Two hardened jaws slide along y in an open channel under a gripper's housing. This piece closes the channel and is the lower face they run on. Positions are from the piston axis.
- Housing: 64.8 x 142 mm underside, aluminium, channel 35 mm wide; M6 threads at x ±24.5, y 0 and ±62; holes for 5 mm dowels at (24.5, -51) and (-24.5, 51), 7 mm deep.
- Jaws: each presses down with 660 N or more.
- A steel guide pin stands on the axis, on a foot 16.05 mm across and 6 mm high. It takes 720 N sideways, 20 mm above the running face, at every pick, and must stay tight.
- Nothing may stand above the running face except the pin and dowels, or below the underside, where the work passes.
- -30 to 150 °C; 400 a year.

The jaws rub on this face, so it is 7075-T6, milled from plate in two set-ups and hard anodised with PTFE. At 6.35 mm it swallows the pin's whole 6 mm foot, with a little to spare at each face.

The pin's seat is 16 mm, a press of 0.05 mm. At 150 °C aluminium outgrows the steel by 16 x 0.000013 x 130 = 0.027 mm, so the foot is still tight. The dowel holes are 4.97 mm for a press on 5 mm pins. All three holes are plugged while the plate is anodised: the hard coat would close them by about 0.03 mm, which raises the foot's press to 0.08 mm and doubles the dowels' to 0.06 mm.

Six countersinks take M6 flat heads under the surface. Both jaws together press with 2 x 660 = 1,320 N, an average of 220 N a screw, which is small for an M6 even where the load is uneven. The outline matches the housing, and the upright corners have 1.2 mm chamfers.

CAD program (CadQuery, mm):

```python
"""Bottom plate."""

import cadquery as cq

WIDTH = 64.8
LENGTH = 142
PLATE_T = 6.35
GUIDE_SEAT_D = 16
PIN_PRESS = 0.03  # the plate's dowel holes are reamed this much under
M6_CLEARANCE = 6.6
REAM_CHAMFER = 0.3
PLATE_CORNER = 1.2
PLATE_SCREW_X, PLATE_SCREW_Y, PLATE_DOWEL_Y = 24.5, 62, 51
PLATE_SCREWS = [(i * PLATE_SCREW_X, k * PLATE_SCREW_Y) for i in (-1, 1) for k in (-1, 0, 1)]
PLATE_DOWELS = [(i * PLATE_SCREW_X, -i * PLATE_DOWEL_Y) for i in (-1, 1)]
PLATE_DOWEL = (5, 12)
FLAT_HEAD_D = 13.44
FLAT_HEAD_SET_IN = 0.1

plate = (
    cq.Workplane("XY")
    .box(WIDTH, LENGTH, PLATE_T, centered=(True, True, False))
    .edges("|Z")
    .chamfer(PLATE_CORNER)
    .faces("<Z")
    .workplane(origin=(0, 0, 0))
    .pushPoints(PLATE_SCREWS)
    .cskHole(M6_CLEARANCE, FLAT_HEAD_D + 2 * FLAT_HEAD_SET_IN, 90)
    .faces(">Z")
    .workplane(origin=(0, 0, PLATE_T))
    .pushPoints(PLATE_DOWELS)
    .cskHole(PLATE_DOWEL[0] - PIN_PRESS, PLATE_DOWEL[0] + 2 * REAM_CHAMFER, 90)
    .faces(">Z")
    .workplane(origin=(0, 0, PLATE_T))
    .cskHole(GUIDE_SEAT_D, GUIDE_SEAT_D + 2 * REAM_CHAMFER, 90)
)

result = plate
```
